The blower wheel of an air shower has 24 curved blades between a driven disc and a plain end piece at the air inlet. That end piece is wanted here, 400 a year.

- It holds the free ends of all blades in place and is welded to them.
- Each blade is 1 mm thick and reaches from 90.6 to 114.3 mm off the axis. It ends in a tab 1.5 mm long, curved to a centre-line radius of 16.5 mm over 28°. The tab's middle lies 103.6 mm from the axis, its chord 18° off the radius.
- Air enters through a fixed throat, 172 mm in bore, that ends 2 mm in front.
- The finished wheel must pass a 234 mm port.
- Speed 2,800 rpm. A blade weighs about 17 g, and half its pull comes on this piece.
- Runs in indoor air; the wheel is balanced after plating.

A flat ring is enough: 230 mm outside, 180 mm inside, 1.5 mm thick. It covers the blades over their whole width, passes the port with 2 mm to spare all round, and leaves the eye wider than the throat.

The 24 slots are 1.2 mm wide for 1 mm tabs, so the blades locate themselves before welding, and the tabs end flush with the ring's face. No jig has to hold each blade at its angle.

At 2,800 rpm half a blade pulls with about 77 N. Twenty-four of them put some 300 N of hoop force into the ring; with its own weight that makes about 25 MPa where a slot narrows it.

Laser cutting DC01 sheet gives all slots in one setting, which helps the balance. Zinc plating protects it.

The model, in FreeCAD:

```python
"""Wheel ring."""

import math
import FreeCAD as App
import Part
from FreeCAD import Vector

WHEEL_D = 230
WHEEL_EYE = 180
WHEEL_T = 1.5
BLADES = 24
BLADE_T = 1
BLADE_PCD = 210
BLADE_LEAN = 20
BLADE_R = 16
BLADE_TURN = 70
BLADE_TAB, TAB_PLAY = 28, 0.2  # the tabs span so many degrees of the blade's curve
BLADE_CENTRE = (BLADE_R + BLADE_T) / math.cos(math.radians(BLADE_TURN / 2))
UP = Vector(0, 0, 1)


def circle_of(pcd, count, start, lean=0):
    """Places on a pitch circle, each turned by lean about its own z."""
    seat = App.Placement(Vector(pcd / 2, 0, 0), App.Rotation(UP, lean))
    return [App.Placement(Vector(), App.Rotation(UP, start + 360 * k / count)) * seat for k in range(count)]


def on_curve(radius, angle, along=0):
    """A point on the blade's curve, moved along the tangent there."""
    a = math.radians(angle)
    return Vector(
        radius * math.cos(a) - along * math.sin(a),
        BLADE_CENTRE + radius * math.sin(a) + along * math.cos(a),
        -1,
    )


BLADE_SEATS = circle_of(BLADE_PCD, BLADES, 0, BLADE_LEAN)
bore = WHEEL_EYE

middle = BLADE_R + BLADE_T / 2
half = (BLADE_T + TAB_PLAY) / 2
first, last = -90 - BLADE_TAB / 2, -90 + BLADE_TAB / 2
outline = [
    Part.Arc(on_curve(middle + half, first), on_curve(middle + half, -90), on_curve(middle + half, last)),
    Part.Arc(on_curve(middle + half, last), on_curve(middle, last, half), on_curve(middle - half, last)),
    Part.Arc(on_curve(middle - half, last), on_curve(middle - half, -90), on_curve(middle - half, first)),
    Part.Arc(on_curve(middle - half, first), on_curve(middle, first, -half), on_curve(middle + half, first)),
]
slot = Part.Face(Part.Wire([arc.toShape() for arc in outline])).extrude(Vector(0, 0, WHEEL_T + 2))

plate = Part.makeCylinder(WHEEL_D / 2, WHEEL_T)
plate = plate.cut(Part.makeCylinder(bore / 2, WHEEL_T + 2, Vector(0, 0, -1)))
plate = plate.cut([slot.transformed(seat.toMatrix()) for seat in BLADE_SEATS])

result = plate
Part.show(result)
```
